Wanted: the window of a grinder's eye shield, 300 a year. It lies flat against a steel frame, 88 x 86 outside with a clear opening of 68 x 66. Measured from the frame's centre, four M3 threads sit at 39 to either side and 38 up and down; the screws are 5 long, and the frame is 3 thick. Sparks and bits of grit strike the front, and the user's face is behind it. It is wiped with a dusty rag and will be replaced when it clouds over. Expect temperature swings of 40 degrees.

Toughness decides the material: the pane must take a chip without breaking toward a face. Glass and acrylic crack, so I choose polycarbonate, tinted amber. It scratches more easily than glass, but it is cheap to replace.

At 2 mm, the 5 mm screws still reach through the whole 3 mm of frame. The outline follows the frame, 88 x 86 with 2 mm corners, so no edge stands out to be caught.

The holes are 3.4 for M3. Over 78 mm and 40 degrees polycarbonate grows 78 x 0.000065 x 40 = 0.2 mm, and the 0.4 of play takes that up without straining the plastic round the screws. Cutting by laser needs no tool at this quantity. It leaves a browned edge, which I accept because it lies outside the window.

The part in CadQuery (millimetres):

```python
"""Shield pane."""

import cadquery as cq

THIN = 2
PANE_SIZE = (88, 86)
FRAME_W = 10
CLEAR = {3: 3.4, 4: 4.5, 5: 5.5, 6: 6.6, 8: 9, 10: 11, 12: 13.5}

pane = (
    cq.Workplane("XY")
    .box(*PANE_SIZE, THIN, centered=(True, True, False))
    .edges("|Z")
    .fillet(2)
    .faces(">Z")
    .workplane(origin=(0, 0, THIN))
    .rarray(PANE_SIZE[0] - FRAME_W, PANE_SIZE[1] - FRAME_W, 2, 2)
    .hole(CLEAR[3])
)

result = pane
```
